The ends of our razor's head show a bare arm with a staked tenon. Please cover it; there are two per razor, 400,000 a year, and fingers and towels will touch them.

Distances are from the arm's outer face. The arm is 0.6 mm thick, 16.6 mm long and 2.4 mm high, with ends that bend away inward. Its middle widens to an eye 4.05 mm high, 3.2 mm long at the top and 4.85 mm at its foot. The tenon's head, 2.5 x 2.1 mm, stands out 0.3 mm. Behind the arm, 1.2 mm in from its outer face, is the end of a door that swings and must not be touched. The door can also slide 0.1 mm toward the arm.

The cover goes on from outside, after the arm is fixed, and must never come off or rattle. The head may add no more than 3 mm beyond the arm. It carries no load but handling, and is rinsed daily.

A shallow drawn shell, pinched onto the arm, needs no further parts. It is C260 brass, 0.3 mm thick, soft enough to clinch: 18 mm long, 3.2 mm high and 1.7 mm deep, with 1.2 mm corners and a rounded face for the fingers.

The flat of its inside face clears the tenon's head by 0.1 mm, so the cover adds 0.7 mm beyond the arm. The bend round that flat passes the head's upper and lower edges by only 0.03 mm, so the head must not be staked higher than its 2.1 mm.

The rim ends 0.2 mm short of the door when the door stands midway, and 0.1 mm short when the door is slid 0.1 mm outward. That sets the shell's depth: at 1.8 mm the slid door would touch the rim. At 1.7 mm there is still 0.4 mm of wall to turn in behind the arm.

Covering the eye as well would make the whole shell taller. Instead, both long walls are notched, 5.05 mm wide, and the eye stands about 0.4 mm proud above and below. That is a visible compromise.

The shell slips on with 0.1 mm above and below the arm. Then the walls are pinched in four places, each 2.5 mm long and 4.5 mm from the centre. They close onto the arm's edges, which stops any rattle, and turn in 0.15 mm behind it, which holds the cover on.

CAD program (CadQuery, mm):

```python
"""End cover. Its outside face is at z = 0, and the arm's outer face at z = -0.7; x runs along the arm."""

import cadquery as cq

BLADE_SLOT_W = 2
PLAY = 0.1  # running clearance
DOOR_L = 41
BAR_T = BLADE_SLOT_W - PLAY
ARM_T = 0.6
ARM_H = 2.4
ARM_BEND = 0.5
END_PLAY = 0.1
TENON_H = 1.6
TENON_HEAD_T = 0.3
STAKE_PLAY = 0.05
MORTISE = (BAR_T + STAKE_PLAY, TENON_H + STAKE_PLAY)
EYE_H, EYE_Y = MORTISE[1] + 4 * ARM_T, 1.6  # two thicknesses of web round the mortise; the eye stands through the cover's rim
EYE_FOOT = EYE_Y + (EYE_H - ARM_H) / 2
ARM_X = DOOR_L / 2 + END_PLAY + ARM_BEND
COVER_L, COVER_T, COVER_DEPTH, COVER_R, COVER_BEND = 18, 0.3, 1.7, 1.2, 0.5  # the rim clears the door even when that is slid outward
COVER_NOTCH_W, COVER_NOTCH_Z = 2 * (EYE_FOOT + PLAY), -TENON_HEAD_T - COVER_T  # in both long walls, for the arm's eye
CLINCH_Y, CLINCH_L, CLINCH_H = 4.5, 2.5, 0.15
COVER_H, COVER_X = ARM_H + 2 * (PLAY + COVER_T), ARM_X + ARM_T + TENON_HEAD_T + PLAY + COVER_T


def cover_form(inset, depth=COVER_DEPTH):
    """The cover's outside, or with an inset of one thickness its inside; it is open toward -z."""
    return (
        cq.Workplane("XY", origin=(0, 0, -depth))
        .box(COVER_L - 2 * inset, COVER_H - 2 * inset, depth - inset, centered=(True, True, False))
        .edges("|Z")
        .fillet(COVER_R - inset)
        .faces(">Z")
        .edges()
        .fillet(COVER_BEND + COVER_T - inset)
    )


clinched = True

behind = ARM_X - COVER_X
notch = (
    cq.Workplane("XY", origin=(0, 0, COVER_NOTCH_Z - COVER_DEPTH / 2))
    .box(COVER_NOTCH_W, 2 * COVER_H, COVER_DEPTH)
    .edges("|Y")
    .fillet(COVER_T / 2)
)
cover = cover_form(0).cut(cover_form(COVER_T)).cut(notch)

if clinched:  # the walls are pinched onto the arm's edges, and turned in behind it
    for z, sink in ((-COVER_BEND - COVER_T, PLAY), (behind, PLAY + CLINCH_H)):
        pads, dents = (
            cq.Workplane("XY", origin=(0, 0, z))
            .rarray(2 * CLINCH_Y, across - sink, 2, 2)
            .rect(CLINCH_L, sink)
            .extrude(-(COVER_DEPTH + z))
            for across in (COVER_H - 2 * COVER_T, COVER_H)
        )
        cover = cover.union(pads).cut(dents)

result = cover
```
